Four of these, one at each end of two shafts, raise the deck of a pallet cart by 45 mm in half a turn; each carries 3.8 kN on a bought needle roller (40 mm across, bore 17, width 21) and passes on 85 N m. It stands against a spacer on a 25 mm shaft end, which reaches 27.5 mm out from there, with an 8 x 7 key that stands 3 mm proud, and the deck's track begins 31 mm out from the spacer. All four must stay in step without play and come off for service, in a dry warehouse, and 1,200 are needed a year.

A 45 mm lift in half a turn sets the throw at 22.5 mm. Between the 25 mm bore and a 17 mm pin that leaves 1.5 mm, too little to hold a pressed-in pin. So arm and pin are milled in one piece from 42CrMo4. The track's load, about 12 mm from the arm, puts 95 MPa into the pin's root.

The arm is 28 mm thick: 0.5 more than the shaft end, which the roller overlaps, and 3 mm short of the track. The key carries the torque. A 2 mm slit and an M8 screw through an ear close the bore on the shaft and take out the play. The ear is deeper on its threaded side, to give the screw more thread.

The pin is 20.5 mm long, so a washer on its M8 thread grips the 21 mm roller ring.

The model, in CadQuery:

```python
"""Crank. Keyed and clamped; the pin hangs at bottom dead centre."""

import cadquery as cq

STROKE = 45
THROW = STROKE / 2
LEAD_IN = 0.5  # chamfer on seats, spigots and shaft ends
CLEAR = {3: 3.4, 4: 4.5, 5: 5.5, 6: 6.6, 8: 9, 10: 11}  # ISO 273 medium
KEYS = {19: (6, 6, 3.5), 20: (6, 6, 3.5), 25: (8, 7, 4), 35: (10, 8, 5), 40: (12, 8, 5)}  # DIN 6885: width, height, depth in the shaft
KEY_PLAY = 0.3  # over the key
JOURNAL_D = 25
CRANK_T = 28
CRANK_HUB_R = 24
CRANK_BOSS_R = 17
CRANK_EAR_L, CRANK_EAR_H, CRANK_SCREW_AT, CRANK_SLIT, CRANK_BLEND = 38, 28, 30, 2, 11
ROLLER_BORE, ROLLER_WIDTH = 17, 21  # NATR17 needle yoke roller: carries 3.8 kN, 15 kN static rating
PIN_TAP = 14
PIN_TOP = CRANK_T + ROLLER_WIDTH - 0.5


def block(x0, x1, y0, y1, z0, z1):
    return cq.Workplane("XY").box(x1 - x0, y1 - y0, z1 - z0, centered=False).translate((x0, y0, z0))


PITCH = {3: 0.5, 4: 0.7, 5: 0.8, 6: 1, 8: 1.25, 10: 1.5}  # ISO 261 coarse
TAP_DRILL = {3: 2.5, 4: 3.3, 5: 4.2, 6: 5, 8: 6.8, 10: 8.5}


def tap(plane, d, depth):
    """Blind tapped hole, drilled three pitches past the thread."""
    thread = plane.circle(d / 2).extrude(-depth)
    return thread.union(plane.circle(TAP_DRILL[d] / 2).extrude(-(depth + 3 * PITCH[d])))


def key_top(d):
    return d / 2 + KEYS[d][1] - KEYS[d][2]


def keyway(d, z0, z1):
    return block(-KEYS[d][0] / 2, KEYS[d][0] / 2, 0, key_top(d) + KEY_PLAY, z0, z1)


CRANK_SPOT_D, CRANK_SPOT_Y = 14, 12  # seat of the clamp screw's head


def crank_body():
    web = (
        cq.Workplane("XY")
        .center(0, -THROW / 2)
        .slot2D(THROW + 2 * CRANK_BOSS_R, 2 * CRANK_BOSS_R, 90)
        .extrude(CRANK_T)
    )
    body = (
        cq.Workplane("XY")
        .circle(CRANK_HUB_R)
        .extrude(CRANK_T)
        .union(web)
        .union(block(0, CRANK_EAR_L, -CRANK_HUB_R, CRANK_EAR_H / 2, 0, CRANK_T))
        .edges("|Z and >X")
        .fillet(2)
    )
    for x, y in ((CRANK_HUB_R, CRANK_EAR_H / 2), (CRANK_BOSS_R, -CRANK_HUB_R), (-CRANK_BOSS_R, -CRANK_BOSS_R)):
        corner = cq.selectors.NearestToPointSelector((x, y, CRANK_T / 2))
        body = body.edges("|Z").edges(corner).fillet(CRANK_BLEND)
    return body


pin = (
    cq.Workplane("XY", origin=(0, -THROW, CRANK_T))
    .circle(ROLLER_BORE / 2)
    .extrude(PIN_TOP - CRANK_T)
    .faces(">Z")
    .chamfer(LEAD_IN)
)
crank = (
    crank_body()
    .union(pin)
    .cut(cq.Workplane("XY").circle(JOURNAL_D / 2).extrude(CRANK_T))
    .faces("<Z")
    .edges(cq.selectors.NearestToPointSelector((0, 0, 0)))
    .chamfer(LEAD_IN)
    .cut(keyway(JOURNAL_D, 0, CRANK_T))
    .cut(block(0, CRANK_EAR_L, -CRANK_SLIT / 2, CRANK_SLIT / 2, 0, CRANK_T))
)

# the clamp screw: clearance and head seat towards +Y, thread towards -Y
screw = cq.Workplane("XZ", origin=(CRANK_SCREW_AT, 0, CRANK_T / 2))
crank = (
    crank
    .cut(screw.circle(CLEAR[8] / 2).extrude(-CRANK_HUB_R))
    .cut(screw.workplane(offset=-CRANK_SPOT_Y).circle(CRANK_SPOT_D / 2).extrude(-CRANK_HUB_R))
    .cut(screw.circle(8 / 2).extrude(2 * CRANK_HUB_R))
    .cut(tap(cq.Workplane("XY", origin=(0, -THROW, PIN_TOP)), 8, PIN_TAP))
)

result = crank
```
